Two of these lengthwise members, one on each side, carry the tray of a field machine; 60 are needed a year. Measured from the front end, two 40 mm square aluminium stubs hold each one from outside at 180 and 800 mm, and cross hoops join it from inside at 20, 800 and 1,580 mm, with their tops flush with its own. The tray's edge is fixed on top by 4.2 mm tapping screws at 40, 300, 760, 840, 1,100 and 1,560 mm, on a line 13 mm inward from the stubs' ends, and bags and roof can load the rear end with 250 N, in rain and sap.

The rear end hangs 780 mm behind the last stub, and that settles the section. With 250 N there, the moment is 195 N m. A 40 × 40 × 2 mm tube has a section modulus of 3,670 mm³, so the stress beside the weld is 53 N/mm², which 6063 still carries where welding has softened it.

Forty millimetres also matches the stubs' height, so the joints are flat and square. The length is 1,600 mm, which leaves 20 mm behind the last hoop's centre.

The screw line lies 7 mm off the tube's middle, so a left and a right piece would differ. I drill the 3.3 mm pilot holes in both the upper and the lower wall; turned over, the same piece then fits the other side. That leaves one drawing and one drilling set-up, on sawn stock.

The model, in FreeCAD:

```python
"""Stringer, along z from its front end; x points outward, to the stubs, and either of the walls across y can be the top."""

import FreeCAD as App
import Part
from FreeCAD import Vector

FRAME_TUBE = (40, 40, 2.5)
LIGHT_TUBE = (40, 40, 2)
TUBE_EDGE = 2
TAPPER_PILOT = 3.3
SIDES = (-1, 1)  # the two drilled walls
TUBE = FRAME_TUBE[0]
STRINGER_X = 845
TRAY_FRONT = -180
PANEL_LONG = 800
PANEL_EDGE_X = 832
PANEL_EDGE_Y = (40, 300, 760)
Y = Vector(0, 1, 0)


def slab(w, h, length):
    return Part.makeBox(w, h, length, Vector(-w / 2, -h / 2, 0))


def holes(shape, d, points, way, depth):
    """Holes along way, to depth on each side of their points."""
    return shape.cut([Part.makeCylinder(d / 2, 2 * depth, p - way * depth, way) for p in points])


def tube(size, length):
    """A rectangular tube (width, height, wall)."""
    w, h, wall = size
    outer = slab(w, h, length)
    outer = outer.makeFillet(TUBE_EDGE, [e for e in outer.Edges if e.BoundBox.ZLength > length / 2])
    return outer.cut(slab(w - 2 * wall, h - 2 * wall, length))


PANELS_Y = (TRAY_FRONT, TRAY_FRONT + PANEL_LONG)
EDGE_SCREWS_Y = [y + e for y in PANELS_Y for e in PANEL_EDGE_Y]

p = tube(LIGHT_TUBE, 2 * PANEL_LONG)
p = holes(p, TAPPER_PILOT, [Vector(PANEL_EDGE_X - STRINGER_X + TUBE / 2, s * TUBE / 2, y - TRAY_FRONT) for y in EDGE_SCREWS_Y for s in SIDES], Y, 4)

result = p
Part.show(result)
```
